- Job: in a spring balancer, hold the spring's inner end, carry the rope drum and take the setting from a worm.
- Datum: joint plane of housing and cover; positions run rearward along the axis.
- Bearings: bush of 15 mm bore from −11.5 to −1.5; housing bore of 12 from 131.3 to 141.
- Drum: turns on two bushes of 15 bore, centred at 50.4 and 97; rear face at 102.
- Spring arbor: bore 15.1, key 5 × 5 × 25 centred at 22, torque up to 10.1 N m.
- Worm: single start, right hand, module 1.5, pitch diameter 20, axis 23.5 below at 123. The spring must not drive it back.
- Dial pinion: 4.4 bore with a flat, from −14 to −10.
- Front bearing load: 780 N with 1,470 N on the rope; about 4.8 kN (estimate) when a fall is caught.
- Greased, indoors; 20,000 a year.

One shaft has to pass 10.1 N m from the key to the worm, so I cut the worm wheel on the shaft itself and need no joint there. It is 16MnCr5, turned, hobbed, case hardened and ground: the teeth and journals get a hard skin over a tough core.

- The 23.5 mm centre distance gives 18 teeth on a 27 mm pitch circle. They carry 10,100 / 13.5 = 750 N. The lead angle is atan(1.5 / 20) = 4.3°, which locks in grease.
- A 21 mm collar in front of the wheel stops the drum with 0.3 of play. It is smaller than the teeth's root, so the hob runs out over it.
- The journals are 14.95 and 11.95 across. The 4.28 nose has a flat that turns the pinion.
- A catch bends the shaft most at the drum's front bush, 57 mm from the cover's: 4,800 × 57 / 328 mm³ = 830 MPa. That may bend it for good, so it has to be tested.

CAD program (CadQuery, mm):

```python
"""Spindle. Its axis is z, counted as the depth; the keyway lies toward +x."""

from math import acos, atan, cos, degrees, pi, radians, sin, tan
import cadquery as cq


def slope(angle):
    return tan(radians(angle))


def polar(r, angle):
    return (r * cos(radians(angle)), r * sin(radians(angle)))


END_PLAY = 0.3
RUN_PLAY = 0.05
JOURNAL_BOSS_Y = 141
DRUM_BACK_Y = 102
BUSH_BORE = 15
KEY_W = 5
KEY_L = 25
KEY_Y = 22
KEY_DEPTH = 3
WORM_MODULE, WHEEL_TEETH, WORM_PITCH_D, WORM_Y = 1.5, 18, 20, 123
LEAD_ANGLE = degrees(atan(WORM_MODULE / WORM_PITCH_D))
WHEEL_W, COLLAR_D, TAIL_D, TAIL_CENTRE = 16, 21, 12, 3
PINION_Y, PINION_W, PINION_BORE, NOSE_FLAT, BOND_LINE = -14, 4, 4.4, 1.7, 0.06


def gear(module, teeth, shift, backlash, root_r, tip_r):
    """Involute teeth of 20 degrees, the first on +x."""
    base_r = module * teeth / 2 * cos(radians(20))
    involute = lambda a: tan(a) - a
    at_base = (pi / 2 + 2 * shift * slope(20) - backlash / module) / teeth + involute(radians(20))
    start_r = max(root_r, base_r)
    radii = [start_r + (tip_r - start_r) * (k / 4) ** 1.5 for k in range(5)]
    flank = [(r, degrees(at_base - involute(acos(base_r / r)))) for r in radii]
    foot, step = flank[0][1], 360 / teeth
    outline = cq.Workplane("XY").moveTo(*polar(root_r, -foot))
    for middle in [k * step for k in range(teeth)]:
        rising = [polar(r, middle - a) for r, a in flank]
        falling = [polar(r, middle + a) for r, a in reversed(flank)]
        if root_r < start_r:
            outline = outline.lineTo(*rising[0])
        outline = (
            outline.spline(rising[1:], includeCurrent=True)
            .threePointArc(polar(tip_r, middle), falling[0])
            .spline(falling[1:], includeCurrent=True)
        )
        if root_r < start_r:
            outline = outline.lineTo(*polar(root_r, middle + foot))
        outline = outline.threePointArc(polar(root_r, middle + step / 2), polar(root_r, middle + step - foot))
    return outline.close()


def spindle_section():
    nose_r, r, tail_r = PINION_BORE / 2 - BOND_LINE, (BUSH_BORE - RUN_PLAY) / 2, (TAIL_D - RUN_PLAY) / 2
    shoulder, collar, wheel_end = PINION_Y + PINION_W, DRUM_BACK_Y + END_PLAY, WORM_Y + WHEEL_W / 2
    return [(0, PINION_Y), (nose_r - 0.3, PINION_Y), (nose_r, PINION_Y + 0.3), (nose_r, shoulder), (r - 0.5, shoulder), (r, shoulder + 0.5), (r, collar),
            (COLLAR_D / 2, collar), (COLLAR_D / 2, wheel_end), (tail_r, wheel_end), (tail_r, JOURNAL_BOSS_Y - 0.5), (tail_r - 0.5, JOURNAL_BOSS_Y),
            (TAIL_CENTRE * slope(30), JOURNAL_BOSS_Y), (0, JOURNAL_BOSS_Y - TAIL_CENTRE)]


wheel_r = WORM_MODULE * WHEEL_TEETH / 2
twist = degrees(WHEEL_W * slope(LEAD_ANGLE) / wheel_r)
wheel = (
    gear(WORM_MODULE, WHEEL_TEETH, 0, 0.15, wheel_r - 1.25 * WORM_MODULE, wheel_r + WORM_MODULE)
    .twistExtrude(WHEEL_W, twist)
    .rotate((0, 0, 0), (0, 0, 1), -twist / 2)
    .translate((0, 0, WORM_Y - WHEEL_W / 2))
)
keyway = (
    cq.Workplane("YZ", origin=(BUSH_BORE / 2 - KEY_DEPTH, 0, KEY_Y))
    .slot2D(KEY_L, KEY_W, 90)
    .extrude(KEY_W)
)
# A flat on the nose drives the pinion
flat = cq.Workplane("XY", origin=(NOSE_FLAT, 0, PINION_Y)).box(
    PINION_BORE, PINION_BORE, PINION_W, centered=(False, True, False)
)

spindle = (
    cq.Workplane("XZ")
    .polyline(spindle_section())
    .close()
    .revolve(360, (0, 0, 0), (0, 1, 0))
    .union(wheel)
    .cut(keyway)
    .cut(flat)
)

result = spindle
```
